This plate closes the 96 mm housing of a robot joint, 1,000 a year (mm; heights rearward from the housing's rim, angles from a mounting screw). The robot may hold the joint by it, 214.3 N·m, with eight M4 screws on an 84 circle, 4 deep. The rim offers eight M2 threads on 91 (22.5°), pockets 14 wide and 3.3 deep out to 93.6 at each 45° but 180°, and a 6.8 hole there. The rotor's rim turns below -3.5, but inside 77 its spokes rise to -1.7 and inside 17 its boss to -0.6; its hub runs in a 15 x 4 bearing at 0.2-4.2; an encoder wheel's 7 x 3 bearing ends at 5, 15.25 out at -45°. Behind come a board at 8.9 on four M2 screws 46 x 27 apart, with 20 x 14.5 of hot transistors down to 7.9, 17 out at 90°; a 75 cover at 4.7 with six M2 on 71; and 1.5 leads at 168.75° with an M2-held guard. The leads come with their phase plug on, 11.3 x 4.8 across, and the plate goes down over it.

It has to be stiff, conduct heat and hold two bearings true, so it is 6061-T6, turned for the rotor's bearing seat, milled on both sides and anodised.

The rim is 4 mm thick, too little for a blind M4 thread. A 6 mm boss under each screw adds 3 mm, and the hole stops 0.8 mm short of its end, so no screw can reach the rotor, which runs 0.5 mm below. Seven bosses blend into lugs that fill the housing's pockets. These centre the plate and take the torque, about 670 N each, which the friction under the M2 screws couldn't. The eighth boss stands alone, so the plate goes on one way only.

Inside, a well is milled down to a 1.2 mm floor. From it rise the bearings' bosses, the posts for board and guard, and a 20.5 x 15 mm pedestal that ends 0.8 mm under the transistors, for a squeezed thermal pad. A 10 mm wide groove, 1.8 mm deep underneath, lets the leads cross the rotor and opens into the well.

The model, in build123d:

```python
"""Rear plate."""

from collections import namedtuple
from math import cos, radians, sin, tan
from build123d import *

LEAD_IN = 0.3
EDGE = 0.2
BOND = 0.04  # room for adhesive, on the diameter
M2, M2_5, M3, M4, M5 = 2, 2.5, 3, 4, 5
PITCH = {M2: 0.4, M2_5: 0.45, M3: 0.5, M4: 0.7, M5: 0.8}
CLEAR = {M2: 2.2, M2_5: 2.7, M3: 3.2, M4: 4.3}  # ISO 273 fine
TAP_MOUTH = 0.3  # countersink over the thread's diameter
ROTOR_BEARING = (10, 15, 4, 11.4)  # 6700
WHEEL_BEARING = (3, 7, 3, 4.3)  # 683
Gear = namedtuple("Gear", "module teeth shift thinning pitch tip root")


def spur(module, teeth, shift, thinning):
    tip = module * (teeth + 2 + 2 * shift)
    return Gear(module, teeth, shift, thinning, module * teeth, tip, tip - 4.5 * module)


DOWEL_PROUD = 3
FLANGE_PROUD = 1
CAP_LENGTH = 6.5
BAND_LENGTH = 13.5
BODY_D, HOUSING_LENGTH, BODY_CHAMFER = 96, 32.5, 1
SIDE_WALL = 1.2
HOLLOW_D = BODY_D - 2 * SIDE_WALL
MOUNTS = 8
REAR_SCREW_DEPTH = 4
RUNNING_GAP = 0.5  # between a turning face and its neighbour
PLATE_RIM, PLATE_STEP, STEP_CHAMFER = 4, 0.7, 0.5
PLATE_SCREWS = 8
PLATE_CIRCLE = 91
PLATE_SCREW_ANGLE = 180 / PLATE_SCREWS
PLATE_NOTCH, PLATE_NOTCH_DEPTH = 5, 2.6
NOTCH_CORNER, NOTCH_CHAMFER = 0.8, 0.4
REAR_CIRCLE, POCKET_D, POCKET_DEPTH, POCKET_CHAMFER = 84, 8, 1.5, 0.3
PLATE_WELL_D = 70
PLATE_FLOOR = 1.2
DOG_ANGLES = (0, 45, 90, 135, 225, 270, 315)  # none beside the leads, so that the plate fits one way only
DOG_WIDTH, DOG_HEIGHT, DOG_CORNER, DOG_BORE, DOG_PLAY = 14, 3, 1.6, 88.4, 0.02  # play a side
MOUNT_BOSS_D, MOUNT_BLEND, MOUNT_FLOOR = 6, 3.2, 0.8  # the mounting threads end blind in bosses as high as the dogs
MOUNT_THREAD_DEPTH, MOUNT_HOLE_DEPTH = REAR_SCREW_DEPTH + 1.5 * PITCH[M4], PLATE_RIM + DOG_HEIGHT - MOUNT_FLOOR
MOUNT_RING_BORE = REAR_CIRCLE - MOUNT_BOSS_D - 2 * RUNNING_GAP
LONE_BOSS_ANGLE = 180
PLATE_BOSS_D, LIP_D, PLATE_LIP, WHEEL_BOSS_D = 20.5, 13.8, 0.8, 10
PEDESTAL, PEDESTAL_CORNER = (PLATE_BOSS_D, 15), 1  # under the MOSFETs
BOARD_POSTS, BOARD_POST_D = (46, 27), 4.5
BOARD_THREAD_DEPTH = 4.5
COVER_D = 75
COVER_SCREWS = 6
COVER_CIRCLE = 71
COVER_BOSS_D, COVER_BLEND = 5.8, 2.2
STATOR_D = 81
PINION, WHEEL = spur(0.5, 25, 0, 0.05), spur(0.5, 36, 0, 0.05)
WHEEL_AT = (PINION.pitch + WHEEL.pitch) / 2
WHEEL_ANGLE = -45
WHEEL_RELIEF_D = 5.6
LEAD_ANGLE = 180 - PLATE_SCREW_ANGLE / 2  # between a rear screw and a mounting hole
WAY_WIDTH, WAY_INNER, WAY_OUTER, WAY_DEPTH, WAY_CORNER = 10, 27.5, 46.4, 1.8, 1.6
HATCH_INNER = 12.5  # in the rear plate the way runs on inward, so that the phase plug and the guard pass
GUARD_SCREW_AT = (24.75, 9)
GUARD_POST = 2.7
BOARD_LIFT = 4.2
MOSFET = (5, 6, 1)
BRIDGE_Y = 17
FLANGE_Z = DOWEL_PROUD
CAP_Z = FLANGE_Z + FLANGE_PROUD
BAND_Z = CAP_Z + CAP_LENGTH
HOUSING_Z = BAND_Z + BAND_LENGTH
PLATE_Z = HOUSING_Z + HOUSING_LENGTH
COVER_Z = PLATE_Z + PLATE_RIM + PLATE_STEP
BOARD_Z = COVER_Z + BOARD_LIFT
HIGH_BEARING_Z = PLATE_Z + EDGE
PINION_Z = HIGH_BEARING_Z + ROTOR_BEARING[2]
WHEEL_Z = PINION_Z + PLATE_LIP
PAD_THICK, PAD_SQUEEZE = 1, 0.2
PAD_Z = BOARD_Z - MOSFET[2] - PAD_THICK + PAD_SQUEEZE
STEP_TOP, PEDESTAL_TOP, POST_TOP = COVER_Z - PLATE_Z, PAD_Z - PLATE_Z, BOARD_Z - PLATE_Z
PLATE_SEAT, ISLAND_TOP = PINION_Z - PLATE_Z, WHEEL_Z - PLATE_Z
PLATE_OUTSIDE = [
    (HOLLOW_D - 2 * DOG_PLAY, -DOG_HEIGHT, LEAD_IN), (HOLLOW_D - 2 * DOG_PLAY, 0), (BODY_D, 0, EDGE), (BODY_D, PLATE_RIM, BODY_CHAMFER),
    (COVER_D, PLATE_RIM), (COVER_D, STEP_TOP, STEP_CHAMFER)]
PLATE_INSIDE = [
    (MOUNT_RING_BORE, -DOG_HEIGHT), (MOUNT_RING_BORE, 0), (ROTOR_BEARING[1], 0, LEAD_IN), (ROTOR_BEARING[1], PLATE_SEAT),
    (LIP_D, PLATE_SEAT), (LIP_D, STEP_TOP)]


def polar(radius, angle):
    return radius * cos(radians(angle)), radius * sin(radians(angle))


def half_section(outside, inside):
    """The face between two turned outlines, with their chamfers, to be revolved about Z."""
    corners = outside + inside[::-1]
    with BuildSketch(Plane.XZ) as section:
        Polygon(*[(d / 2, z) for d, z, *_ in corners], align=None)
        for d, z, size in (corner for corner in corners if len(corner) == 3):
            chamfer(section.vertices().sort_by_distance((d / 2, z, 0))[0], size)
    return section.sketch


def notched_rim(d, circle, width, count, start=0):
    """A disc with screw notches that open to its edge through rounded corners."""
    with BuildSketch() as rim:
        Circle(d / 2)
        with PolarLocations(circle / 2 + width, count, start):
            SlotCenterToCenter(2 * width, width, mode=Mode.SUBTRACT)
        fillet([v for v in rim.vertices() if Vector(v).length > d / 2 - 0.01 and abs(v.Y) > 0.01], NOTCH_CORNER)
    return rim.sketch


def screw_notches(d, circle, width, depth, count, start=0):
    """What the notches and their chamfers take from under a face at z = 0."""
    rim = notched_rim(d, circle, width, count, start)
    with BuildPart() as bevel:
        for z, more in ((-NOTCH_CHAMFER - EDGE, -2 * EDGE), (EDGE, 2 * (NOTCH_CHAMFER + EDGE))):
            with BuildSketch(Plane.XY.offset(z)):
                SlotCenterToCenter(2 * width, width + more)
        loft(ruled=True)
    with BuildPart() as notches:
        with BuildSketch():
            Circle(d / 2 + width)
            add(rim, mode=Mode.SUBTRACT)
        extrude(amount=-depth)
        with PolarLocations(circle / 2 + width, count, start):
            add(bevel.part)
    return notches.part


def blind_thread(d, depth):
    """A tapped hole under z = 0: countersink, thread and two pitches of core hole."""
    core = d - PITCH[d]
    with BuildPart() as hole:
        wall = [(core, -depth - 2 * PITCH[d]), (core, -depth), (d, -depth), (d, -TAP_MOUTH / 2), (d + TAP_MOUTH, 0)]
        revolve(half_section(wall, [(0, wall[0][1] - core / 2 * tan(radians(20))), (0, 0)]), Axis.Z)
    return hole.part


def lead_way(inner=WAY_INNER):
    """The channel of the motor leads, seen along the axis."""
    with BuildSketch() as way:
        with PolarLocations((inner + WAY_OUTER) / 2, 1, LEAD_ANGLE):
            RectangleRounded(WAY_OUTER - inner, WAY_WIDTH, WAY_CORNER)
    return way.sketch


def rim_pocket(width, more=0, inner_d=STATOR_D):
    """A pocket in the housing's rim on +X, as deep as the wall below it, grown by more on every side."""
    with BuildSketch() as pocket:
        Circle(HOLLOW_D / 2 + more)
        with Locations((inner_d / 2, 0)):
            Rectangle(BODY_D, width + 2 * more, align=(Align.MIN, Align.CENTER), mode=Mode.INTERSECT)
        fillet(pocket.vertices().filter_by(lambda v: v.X > inner_d / 2 + 1 and abs(v.Y) > 1), DOG_CORNER + more)
    return pocket.sketch


def plate_feet():
    """What stands under the rear plate: a boss at each mounting thread, blended into its dog where it has one."""
    dog = rim_pocket(DOG_WIDTH, -DOG_PLAY)
    with BuildSketch() as foot:
        add(dog)
        Circle(DOG_BORE / 2, mode=Mode.SUBTRACT)
        with Locations((REAR_CIRCLE / 2, 0)):
            Circle(MOUNT_BOSS_D / 2)
        fillet(foot.vertices().sort_by_distance((REAR_CIRCLE / 2, 0, 0))[:2], MOUNT_BLEND)
    with BuildSketch() as feet:
        for angle in DOG_ANGLES:
            add(foot.sketch, rotation=angle)
        with PolarLocations(REAR_CIRCLE / 2, 1, LONE_BOSS_ANGLE):
            Circle(MOUNT_BOSS_D / 2)
    return feet.sketch


def by_the_way(along, across):
    """A place measured along and across the lead way."""
    return tuple(a + b for a, b in zip(polar(along, LEAD_ANGLE), polar(across, LEAD_ANGLE + 90)))


def pedestal():
    with BuildSketch() as top:
        with Locations((0, BRIDGE_Y)):
            RectangleRounded(*PEDESTAL, PEDESTAL_CORNER)
    return top.sketch


def plate_island():
    """The bosses of the rotor's and the encoder wheel's bearings and the foot of the MOSFETs' pedestal, in one."""
    foot = pedestal()
    with BuildSketch() as island:
        Circle(PLATE_BOSS_D / 2)
        with PolarLocations(WHEEL_AT / 2, 1, WHEEL_ANGLE):
            SlotCenterToCenter(WHEEL_AT, WHEEL_BOSS_D)
        fillet(island.vertices().sort_by_distance((*polar(PLATE_BOSS_D / 2, WHEEL_ANGLE), 0))[:2], COVER_BLEND)
        add(foot)
        Rectangle(PLATE_BOSS_D, BRIDGE_Y, align=(Align.CENTER, Align.MIN))
    return island.sketch


def bossed_room(d):
    """A round hollow that leaves a boss at each cover screw."""
    with BuildSketch() as room:
        Circle(d / 2)
        with PolarLocations(COVER_CIRCLE / 2, COVER_SCREWS):
            Circle(COVER_BOSS_D / 2, mode=Mode.SUBTRACT)
        fillet([v for v in room.vertices() if Vector(v).length > d / 2 - EDGE], COVER_BLEND)
    return room.sketch


DOWN = (Align.CENTER, Align.CENTER, Align.MAX)

notches = screw_notches(BODY_D, PLATE_CIRCLE, PLATE_NOTCH, PLATE_NOTCH_DEPTH, PLATE_SCREWS, PLATE_SCREW_ANGLE)
board_thread = blind_thread(M2, BOARD_THREAD_DEPTH)
well, island, top = bossed_room(PLATE_WELL_D), plate_island(), pedestal()
feet, way = plate_feet(), lead_way(HATCH_INNER)
with BuildPart() as plate:
    revolve(half_section(PLATE_OUTSIDE, PLATE_INSIDE), Axis.Z)
    # the spigot is cut into the mounting threads' bosses, and dogs, which centre the plate and take the torque when the robot holds it
    with BuildSketch():
        Circle(BODY_D / 2)
        add(feet, mode=Mode.SUBTRACT)
    extrude(amount=-DOG_HEIGHT, mode=Mode.SUBTRACT)
    # the well, the bearings' bosses, and the pedestal that takes the MOSFETs' heat
    with BuildSketch(Plane.XY.offset(PLATE_FLOOR)):
        add(well)
        add(island, mode=Mode.SUBTRACT)
    extrude(amount=STEP_TOP, mode=Mode.SUBTRACT)
    with BuildSketch(Plane.XY.offset(STEP_TOP)):
        add(island)
        Circle(LIP_D / 2, mode=Mode.SUBTRACT)
    extrude(amount=ISLAND_TOP - STEP_TOP)
    with BuildSketch(Plane.XY.offset(ISLAND_TOP)):
        add(top)
    extrude(amount=PEDESTAL_TOP - ISLAND_TOP)
    # seat of the encoder wheel's bearing
    with Locations((*polar(WHEEL_AT, WHEEL_ANGLE), ISLAND_TOP)):
        CounterSinkHole((WHEEL_BEARING[1] + BOND) / 2, WHEEL_BEARING[1] / 2 + LEAD_IN, WHEEL_BEARING[2], 90)
        Hole(WHEEL_RELIEF_D / 2, WHEEL_BEARING[2] + RUNNING_GAP)
    # post of the lead guard
    with Locations((*by_the_way(*GUARD_SCREW_AT), GUARD_POST)):
        Cylinder(BOARD_POST_D / 2, GUARD_POST - PLATE_FLOOR, align=DOWN)
        CounterSinkHole(M2 / 2, (M2 + TAP_MOUTH) / 2, GUARD_POST, 90)
    # posts of the driver board
    with Locations((0, 0, POST_TOP)), GridLocations(*BOARD_POSTS, 2, 2):
        Cylinder(BOARD_POST_D / 2, POST_TOP - PLATE_FLOOR, align=DOWN)
        add(board_thread, mode=Mode.SUBTRACT)
    # the rim: screw notches, blind mounting threads, and a pocket on each side of these
    with Locations((0, 0, PLATE_RIM)):
        add(notches, mode=Mode.SUBTRACT)
        with PolarLocations(PLATE_CIRCLE / 2, PLATE_SCREWS, PLATE_SCREW_ANGLE):
            Hole(CLEAR[M2] / 2)
        with PolarLocations(REAR_CIRCLE / 2, MOUNTS):
            CounterSinkHole(M4 / 2, (M4 + TAP_MOUTH) / 2, MOUNT_THREAD_DEPTH, 90)
            Hole((M4 - PITCH[M4]) / 2, MOUNT_HOLE_DEPTH)
        with PolarLocations(REAR_CIRCLE / 2, 2 * MOUNTS, PLATE_SCREW_ANGLE / 2):
            Cylinder(POCKET_D / 2, POCKET_DEPTH, align=DOWN, mode=Mode.SUBTRACT)
            Cone(POCKET_D / 2, POCKET_D / 2 + POCKET_CHAMFER, POCKET_CHAMFER, align=DOWN, mode=Mode.SUBTRACT)
    # threads of the cover
    with Locations((0, 0, STEP_TOP)), PolarLocations(COVER_CIRCLE / 2, COVER_SCREWS):
        CounterSinkHole(M2 / 2, (M2 + TAP_MOUTH) / 2, STEP_TOP, 90)
    # the leads' groove, which opens into the well
    extrude(way, amount=WAY_DEPTH, mode=Mode.SUBTRACT)

result = plate.part
```
